- Connects the left rear of a robot's sheet cover to a rubber mount, and anchors a hatch's gas spring.
- Datum: mount axis, on the mount's top face. u points to the robot's left, v forward, w up.
- Mount: M8 thread on the axis.
- Cover panel overhead, 1.9 mm thick: 4.8 mm rivets, square to the panel, at (u, v) = (11, −77), (11, −117), (40, −112), (80, −110) on its top face. Its underside is at w 86.8 at (11, −77) and falls at 34.6° toward the left rear, midway between u and −v.
- An M6 target screw for a switch hangs at (0, −38).
- A stop screw stands below at (32, −40). The part must stay above it while the cover shifts 19 mm any way.
- Gas spring: 90 N; eye 16 mm wide along u, centred at (−36, −5, 63.4), held by an M6 shoulder screw.
- Loads: 100 N sideways at the mount; 300 N down on the stop.
- Damp barn air. 300 a year.

Three faces are fixed: a sloping one under the panel, a level one on the mount and an upright one beside the spring's eye. One folded sheet joins them with three bends.

The level sole and the sloping flange lie on opposite sides of an upright web, as in a Z. The web stands at v −60, behind the switch and the stop, so the sole can reach over both. The sole is cut wide enough to stay above the stop screw as the cover shifts.

At the sole's inner edge an ear folds up against the left side of the eye, with a 6.6 mm hole for the shoulder screw.

I use 3.42 mm 304, cut by laser, which needs no coating. The web is 46 mm wide. A 100 N push at the mount, some 84 mm below the flange, bends it to about 100 MPa, half of the steel's yield. The mount's hole is 9 mm and the target's 6.6.

The model, in build123d:

```python
"""Left rear foot, drawn in the robot's coordinates: x to its right, y forward, z up. The brief's datum lies at (-220, -240, 626.58), and its u runs along -x."""

from functools import cache
from build123d import *

SKIN_T = 1.9
FOOT_T, FOOT_R = 3.42, 3.5  # 10 gauge stainless
RIVET_HOLE = 5
CLEAR = {3: 3.4, 4: 4.5, 5: 5.5, 6: 6.6, 8: 9, 10: 11, 12: 13}  # ISO 273 clearance holes
RIM_BOTTOM, RIM_TOP = 504, 583
RIM = [Vector(x, y, RIM_TOP) for x, y in ((0, 601), (428, 425), (568, 84), (526, -294), (253, -567))]  # right half, nose to tail
RIDGE = Vector(219, 125, 784)
HATCH_SLOPE, SHOULDER_Y, TAIL_Y = 7.5, -244, -535
LAP = 22
LAP_INSET = 7
RELIEF_R = 4
FRONT_FOOT_RIVETS = [(226, 217), (226, 286), (226, 355)]
REAR_FOOT_RIVETS = [(231, -317), (231, -357), (260, -352), (300, -350)]
STAY_X = 184
STAY_EYE_W = 16
STAY_ANCHOR = (-245, 690)
FOOT_Z = 630
REAR_WEB_Y = -300
STROKE = 19  # every way; driving at 0.2 m/s, the switches drop out within 3, and the robot stands within 9 more, 11 on a wet floor
MOUNT_D = 30
REAR_MOUNT = (220, -240)
SWITCH_OFF = 40
TARGET_OFF = SWITCH_OFF - 2  # off centre, so that the front pair trips early from ahead and the rear pair from behind


def pierce(places, d, depth=8):
    """Holes square to a sheet."""
    with Locations(*places):
        Hole(d / 2, depth)


def opposite(v):
    return Vector(-v.X, v.Y, v.Z)


def meet(*planes):
    """The point that three planes share."""
    a, b, c = (p.z_dir for p in planes)
    spans = (b.cross(c), c.cross(a), a.cross(b))
    return sum((s * p.z_dir.dot(p.origin) for s, p in zip(spans, planes)), Vector()) / a.dot(spans[0])


def onto(plane, x, y):
    """The point of a plane above (x, y)."""
    return meet(plane, Plane.YZ.offset(x), Plane.ZX.offset(y))


def outward(a, b, c):
    """The plane of three points on the cover, facing away from the robot's middle."""
    normal = (b - a).cross(c - a)
    return Plane(a, x_dir=b - a, z_dir=normal if normal.dot(a - Vector(0, 0, RIM_BOTTOM)) > 0 else -normal)


class Wall:
    """A flat part of a folded sheet: a convex outline on its outer face. The metal lies behind the normal."""

    def __init__(self, normal, *corners):
        corners = [Vector(c) for c in corners]
        self.normal, self.middle = Vector(normal).normalized(), sum(corners, Vector()) / len(corners)
        self.limits = [self.limit(a, b - a) for a, b in zip(corners, corners[1:] + corners[:1])]

    @property
    def plane(self):
        return Plane(self.middle, z_dir=self.normal)

    def limit(self, point, along):
        """An edge, as a point on it and the direction that leads off the wall."""
        out = along.cross(self.normal).normalized()
        return point, out if out.dot(point - self.middle) > 0 else -out

    def edge(self, point, along):
        """The number of the edge that runs nearest to a line."""
        out = self.limit(point, along)[1]
        return max(range(len(self.limits)), key=lambda k: self.limits[k][1].dot(out))

    def trim(self, a, b, by):
        """Sets the edge from a to b back."""
        k = self.edge(a, b - a)
        point, out = self.limits[k]
        self.limits[k] = (point - out * by, out)
        return self

    def inset(self, by):
        self.limits = [(point - out * by, out) for point, out in self.limits]
        return self

    def lap(self, a, b, width=LAP, inset=LAP_INSET):
        """A tab of the next panel that lies under this wall's edge from a to b."""
        tab = Wall(self.normal, *(c - self.normal * SKIN_T for c in self.corners())).inset(inset).trim(a, b, -inset)
        point, out = tab.limit(a - self.normal * SKIN_T, b - a)
        tab.limits.append((point - out * width, -out))
        return Wall(self.normal, *tab.corners())

    def corners(self):
        ring = [self.plane.from_local_coords(p) for p in ((-2000, -2000), (2000, -2000), (2000, 2000), (-2000, 2000))]
        for point, out in self.limits:
            kept = []
            for a, b in zip(ring, ring[1:] + ring[:1]):
                da, db = (a - point).dot(out), (b - point).dot(out)
                if da <= 0:
                    kept.append(a)
                if da * db < 0:
                    kept.append(a + (b - a) * (da / (da - db)))
            ring = kept
        return ring

    def face(self, corner_r=0):
        face = Face(Wire.make_polygon(self.corners()))
        return face.fillet_2d(corner_r, face.vertices()) if corner_r else face

    def row(self, a, b, inside, distances):
        """Places on the outer face, along the edge from a to b and inside it."""
        along, out = (b - a).normalized(), self.limit(a, b - a)[1]
        return [Plane(a + along * d - out * inside, x_dir=along, z_dir=self.normal).location for d in distances]


def fold(thickness, radius, *bends, reliefs=()):
    """Adds a folded sheet to the part. Each bend is a pair of walls, which end where its radius begins; reliefs are corners where bends meet."""
    axes, faces = [], {}
    for a, b in bends:
        depth = radius + thickness if (b.middle - a.middle).dot(a.normal) < 0 else -radius
        along = a.normal.cross(b.normal).normalized()
        point = meet(a.plane.offset(-depth), b.plane.offset(-depth), Plane(a.middle, z_dir=along))
        for wall in (a, b):
            wall.limits[wall.edge(point, along)] = wall.limit(point + wall.normal * depth, along)
        axes.append((point, along, depth))
    for wall in dict.fromkeys(w for bend in bends for w in bend):
        faces[wall] = wall.face()
        for corner in (c for c in reliefs if abs((c - wall.middle).dot(wall.normal)) < 1e-6):
            faces[wall] = (faces[wall] - Face(Wire.make_circle(RELIEF_R, Plane(corner, z_dir=wall.normal)))).face()
    solids = [Solid.extrude(face, wall.normal * -thickness) for wall, face in faces.items()]
    for (a, b), (point, along, depth) in zip(bends, axes):
        ends = [[c.dot(along) for c in (Vector(v) - point for v in faces[w].vertices()) if c.cross(along).length < abs(depth) + 1e-6] for w in (a, b)]
        start, stop = (point + along * s for s in (max(map(min, ends)), min(map(max, ends))))
        root = Face(Wire.make_polygon([p + a.normal * r for p, r in ((start, depth), (stop, depth), (stop, depth - thickness), (start, depth - thickness))]))
        solids.append(Solid.revolve(root, a.normal.get_angle(b.normal), Axis(point, along)))
    add(solids)


HATCH_AT = Pos(0, RIDGE.Y, RIDGE.Z) * Rot(HATCH_SLOPE, 0, 0)  # on the hatch's top, at the ridge
SHOULDER = meet(Plane(HATCH_AT), outward(RIM[2], RIM[3], RIDGE), Plane.ZX.offset(SHOULDER_Y))
TAIL = meet(Plane(HATCH_AT), outward(RIM[3], RIM[4], SHOULDER), Plane.ZX.offset(TAIL_Y))
SLOPES = {
    "bow": (RIDGE, opposite(RIDGE), RIM[0]),
    "cheek": (RIM[0], RIM[1], RIDGE),
    "other cheek": (RIM[0], opposite(RIM[1]), opposite(RIDGE)),
    "wing": (RIM[1], RIM[2], RIDGE),
    "flank": (RIM[2], RIM[3], SHOULDER, RIDGE),
    "quarter": (RIM[3], RIM[4], TAIL, SHOULDER),
    "other quarter": tuple(map(opposite, (RIM[3], RIM[4], TAIL, SHOULDER))),
    "stern": (RIM[4], opposite(RIM[4]), opposite(TAIL), TAIL),
    "top": (RIDGE, SHOULDER, TAIL, opposite(TAIL), opposite(SHOULDER), opposite(RIDGE)),
}


def slope(name):
    return Wall(outward(*SLOPES[name][:3]).z_dir, *SLOPES[name])


def on_slope(name, points):
    plane = slope(name).plane
    return [Plane(onto(plane, *p), z_dir=plane.z_dir).location for p in points]


FOOT_RIVETS = {"front": on_slope("cheek", FRONT_FOOT_RIVETS), "rear": on_slope("quarter", REAR_FOOT_RIVETS)}


def foot_flange(name, outline):
    under = slope(name).plane.offset(-SKIN_T)
    return Wall(under.z_dir, *(onto(under, *p) for p in outline))


@cache
def make_right_rear_foot():
    """A Z under the quarter, with an ear for the hatch's gas spring."""
    y, (ear_y, ear_z), ear_x, x0, x1 = REAR_WEB_Y, STAY_ANCHOR, STAY_X + STAY_EYE_W / 2 + FOOT_T, 230, 276
    flange = foot_flange("quarter", [(x0, y), (x1, y), (312, -340), (312, -366), (221, -366), (221, -315)])
    web = Wall((0, 1, 0), onto(flange.plane, x0, y), onto(flange.plane, x1, y), (x1, y, FOOT_Z), (x0, y, FOOT_Z))
    mount_x, mount_y = REAR_MOUNT
    prop_y, toe = mount_y - SWITCH_OFF, mount_y + MOUNT_D / 2 + 2
    sole = Wall((0, 0, 1), *((*p, FOOT_Z) for p in ((x0 - 14, y), (x1, y), (x1, prop_y + STROKE), (mount_x + MOUNT_D / 2, toe), (ear_x, toe), (ear_x, ear_y - 25))))
    ear = Wall((1, 0, 0), (ear_x, ear_y - 25, FOOT_Z), (ear_x, toe, FOOT_Z), (ear_x, ear_y + 11, ear_z + 11), (ear_x, ear_y - 11, ear_z + 11))
    with BuildPart() as foot:
        fold(FOOT_T, FOOT_R, (web, flange), (web, sole), (sole, ear))
        pierce(FOOT_RIVETS["rear"], RIVET_HOLE)
        pierce([(*REAR_MOUNT, FOOT_Z)], CLEAR[8])
        pierce([(mount_x, mount_y - TARGET_OFF, FOOT_Z)], CLEAR[6])
        pierce([Pos(ear_x, ear_y, ear_z) * Rot(0, 90, 0)], CLEAR[6])
    return foot.part


def point(place, *local):
    return (place * Pos(*local)).position


with BuildPart() as foot:
    add(make_right_rear_foot().mirror(Plane.YZ))

result = foot.part
```
